We need the left end wall of a busway plug's enclosure, for indoor use. Sizes are in mm from the centre of the enclosure's outer back: x right, y up, z forward.

The wall closes a U-shaped shell that ends at x -213. Inside, the shell's back is at z 1.5 and its top and bottom at y ±233.5; its rim is at z 220.5. M6 screws come through the shell at x -201: through the back at y ±150, through top and bottom at z 35 and 175.

A hanger bracket lies on the wall's outside, with M6 screws at y -70, 0 and 70, z 23. It carries half the plug's 277 N, or 139 N. All screws are driven from outside.

On the back, an insulating moulding reaches out to x -190.5. Cables enter through 2 1/2 conduit, a 76 mm hole at y -180, z 110, which stays shut until the installer opens it. Build rate: 1,500 a year.

The wall closes the shell, carries a hanger and gives the installer a conduit entry. It is 1.5 mm DC01, punched and formed on a turret, folded and powder coated.

Three 22 mm flanges lie against the shell's back, top and bottom. The back one stops 0.5 mm short of the insulating moulding. The flanges also stop short of each other, so the corners stay open and need no weld.

A thread cut in 1.5 mm sheet would have only one and a half turns at M6. The nine screw places therefore have 8.7 mm holes for clinch nuts, which also need no spanner inside. At x -201 an 11 mm nut sits 5 mm clear of the wall's inner face, so it stays off the bend. Of the hanger's 139 N, each of three screws takes 46 N downward.

The knockout is a 76 mm disc, sheared right through and pressed back flush, held only by two ties 3 mm wide, one above and one below. A disc merely pushed 0.8 mm inward would keep 0.7 mm of sheet all round it: 239 mm x 0.7 mm is 167 mm², which at a shear strength of some 250 N/mm² takes 42 kN, and the installer couldn't strike it out. The two ties together shear at 2 x 3 x 1.5 x 250, or about 2.3 kN, and a hammer and punch break them one at a time. The hole's rims stay as sheared, since the conduit's fitting covers them.

The model, in build123d:

```python
"""Left wall."""

from build123d import *

WIDTH, HEIGHT, DEPTH = 432, 476, 222
SHEET = 1.5
LEVER = 4
EDGE_BREAK = 0.3  # on the wall's outline
BOX_X, BOX_Y, RIM = WIDTH / 2 - 2 * SHEET, HEIGHT / 2 - 2 * SHEET, DEPTH - SHEET
WALL_FLANGE, WALL_SCREW_X = 22, 201
CLINCH_HOLE = 8.7
KNOCKOUT_D, KNOCKOUT_Z = 76, 110  # trade size 2 1/2 conduit, UL 50; the load cables enter from the side
KNOCKOUT_TIE, KNOCKOUT_SLIT = 3, 0.15  # width of each of its two ties; the die's clearance round the disc
BACK = Rot(180, 0, 0)
UP = Rot(-90, 0, 0)
DOWN = Rot(90, 0, 0)
SIDES = (-1, 1)
WALL_SCREWS = {s: [Pos(s * WALL_SCREW_X, y, z) * way for y, way in ((BOX_Y, UP), (-BOX_Y, DOWN)) for z in (35, 175)]
               + [Pos(s * WALL_SCREW_X, y, 0) * BACK for y in (-150, 150)] for s in SIDES}
HANGER_SCREWS = {s: [Pos(s * (BOX_X + LEVER), y, 23) * Rot(0, s * 90, 0) for y in (-70, 0, 70)] for s in SIDES}


def strip(points, t, radius=None):
    """Section of bent sheet about its middle line."""
    with BuildSketch() as section:
        with BuildLine():
            FilletPolyline(*points, radius=(radius or t) + t / 2)
        trace(line_width=t)
    return section.sketch


def holes(d, places, reach=6):
    with Locations(*places):
        Cylinder(d / 2, 2 * reach, mode=Mode.SUBTRACT)


def break_edges(sheet, blank):
    """Breaks both sides of a sheet's outline and windows; the blank keeps them as punched."""
    if not blank:
        corners = sheet.edges().filter_by(lambda edge: abs(edge.length - SHEET) < 0.01)
        cuts = sheet.faces().filter_by(GeomType.PLANE).filter_by(lambda face: face.edges() & corners)
        chamfer(cuts.edges() - corners, EDGE_BREAK)


def end_wall(side, blank):
    face, edge, top, back = side * (BOX_X - SHEET / 2), side * (BOX_X - WALL_FLANGE), BOX_Y - 1.5 * SHEET, 1.5 * SHEET
    with BuildPart() as wall:
        with BuildSketch(Plane.XY.offset(3 * SHEET)):
            add(strip([(edge, -top), (face, -top), (face, top), (edge, top)], SHEET))
        extrude(amount=RIM - 3 * SHEET)
        break_edges(wall, blank)
        with BuildPart() as fold:
            with BuildSketch(Plane.XZ):
                add(strip([(edge, back), (face, back), (face, RIM)], SHEET))
            extrude(amount=BOX_Y - 3 * SHEET, both=True)
            break_edges(fold, blank)
        holes(CLINCH_HOLE, WALL_SCREWS[side] + HANGER_SCREWS[side])
    return wall.part


blank = False

with BuildPart() as wall:
    add(end_wall(-1, blank))
    with BuildSketch(Plane.YZ.offset(-BOX_X)):  # the knockout is sheared through all round, but for its ties
        with Locations((-180, KNOCKOUT_Z)):
            Circle(KNOCKOUT_D / 2)
            Circle(KNOCKOUT_D / 2 - KNOCKOUT_SLIT, mode=Mode.SUBTRACT)
            Rectangle(2 * KNOCKOUT_D, KNOCKOUT_TIE, mode=Mode.SUBTRACT)
    extrude(amount=2 * SHEET, both=True, mode=Mode.SUBTRACT)

result = wall.part
```
